- Closes the gap between a removable motor hood and the robot's shoulder, against paint mist and hosing.
- Datum: the middle of the rim on which the hood stands, z = 0.
- Hood edge: an arch 160 wide at its foot, its sides leaning in 1.2°, its top at z = 195.4, with R22 upper corners. The wall is 5 mm, 5.5 at the top.
- The shoulder's flat face stands parallel to that edge, 5.6 mm away. Where it meets the rim there is an R8 fillet.
- A flat gasket under the hood, 0.85 thick when squeezed, ends at the hood's edge. The two seals must meet without a gap.
- The hood comes off for service and goes back without sealant.
- No load but the squeeze. No silicone.
- 300 a year.

The seal has to follow an arch-shaped edge and take up casting error, so it is soft foam, 8 mm thick. The foam is closed-cell EPDM, as open cells would let the hose water through. Closing to 5.6 squeezes it by 30%.

The foam is glued to the hood's edge with a silicone-free adhesive, and comes off and goes back with the hood. The band is 12 mm wide on a 5 mm wall, so it still covers the edge if it is glued on a little to one side. Its outside keeps just inside the hood: 0.5 mm at each side of the foot and 0.85 at the top.

The legs run right down to the rim, where they meet the ends of the flat gasket. A square end would ride up on the R8 fillet and hold the foam off the face. Each end is therefore bevelled 5 mm at 45° on the shoulder's side.

The arch is laser-cut from sheet in one piece, so there are no joints at the corners and no tool to pay for. The laser leaves square edges, so the two bevels are cut afterwards with a knife.

The model, in CadQuery:

```python
"""Hood seal, drawn lying flat: x runs across the hood, y up, and z from the hood's edge toward the shoulder.

y = 0 lies 1 mm above the rim, so the legs end at y = -1.
"""

import math
import cadquery as cq


DRAFT = 1.2  # on sand castings
GASKET_SET = 0.85
TURRET_SIDE = [(-95, 226), (112, 226), (116, 335), (205, 410), (205, 492), (130, 552), (30, 541), (-170, 455), (-170, 288)]  # x, z; the back is set out to take the J1 motor
TURRET = dict(half=80, edge=22, rim=335, pillar=11)
HOOD = dict(gap=5.6, foam=8, band=12, foam_z=-1, bevel=5)


def hood_height(x):
    """The height of the turret's sloping back above the hood's foot."""
    (x1, z1), (x0, z0) = TURRET_SIDE[-3:-1]
    return z0 + (z1 - z0) * (x - x0) / (x1 - x0) - TURRET["rim"] - GASKET_SET


high = hood_height(TURRET["pillar"] - HOOD["gap"]) - 1
half, lean = TURRET["half"] - 0.5, high * math.tan(math.radians(DRAFT))
outline = cq.Wire.makePolygon(
    [(-half, -40, 0), (half, -40, 0), (half, 0.2, 0), (half - lean, high, 0), (lean - half, high, 0), (-half, 0.2, 0)],
    close=True,
)
outline = outline.fillet2D(TURRET["edge"], outline.Vertices())

arch = (
    cq.Workplane("XY")
    .newObject([outline, *outline.offset2D(-HOOD["band"])])
    .toPending()
    .extrude(HOOD["foam"])
)

# its legs meet the gasket's ends
below = cq.Workplane("XY", origin=(0, HOOD["foam_z"] - 50, 0)).rect(300, 100).extrude(HOOD["foam"])
arch = arch.cut(below)

# they bed into the radius at the rim's end
arch = arch.faces("<Y").edges(">Z").chamfer(HOOD["bevel"])

result = arch
```
